A pinion sits on a motor shaft against a shoulder and has to be held there by an M12 cap screw in the shaft's end. The pinion's end face, the datum, stands 1 mm beyond the shaft. Its 35 mm bore has a 1 mm chamfer, its keyway reaches out to radius 20.8 mm, and its tooth roots lie at radius 32.2 mm. A housing wall faces it 29 mm away. What is missing is the piece that passes the screw's grip on to the pinion. The teeth are straight and give no thrust; the shaft turns at 2,000 rpm both ways, in oil. Plan for 20 a year.

The screw's head is 18 mm wide and the pinion's bore 35 mm, so a disc has to bridge the gap. At 50 mm in diameter it bears on the pinion from radius 18.5 to 25 mm. That reaches past the keyway, so the seat is supported all round, and stays well inside the tooth roots.

It is 10 mm thick. With the screw's 12 mm head it takes 22 of the 29 mm before the wall. A 25 mm long screw still reaches 25 - 10 - 1 = 14 mm into the shaft, more than its own diameter. The 13 mm hole passes the M12 screw.

The screw's grip sets the thickness. The head presses at a mean radius of 7.75 mm and the pinion bears from 18.5 mm, so a grip F bends the disc across its diameter with F x 10.75 mm / pi. An M12 of class 8.8, fully tightened, pulls with about 40 kN. At 5 mm the section would be 37 x 5² / 6 = 154 mm³: that gives 890 MPa, where C45 yields at about 300, and the disc would dish. At 10 mm the section is 37 x 10² / 6 = 617 mm³, and the stress 222 MPa. The screw is tightened to 80 N m, which is about 40 kN, and secured with medium thread locker. A screw of a stronger class is tightened no harder: the full 70 kN of class 12.9 would give 390 MPa.

C45 is turned, drilled and parted from bar in one chucking. The face toward the pinion is then ground flat, so that it seats evenly, and the outer edge on the other side gets a 1 mm chamfer.

CAD program (CadQuery, mm):

```python
"""End washer."""

import cadquery as cq

EDGE = (1, 1)
END_WASHER = (13, 50, 10)  # so thick that it carries the M12 screw at 80 N m

bore, outside, thickness = END_WASHER

washer = (
    cq.Workplane("XY")
    .circle(outside / 2)
    .extrude(thickness)
    .faces(">Z")
    .edges()
    .chamfer(*EDGE)
    .faces(">Z")
    .workplane()
    .hole(bore)
)

result = washer
```
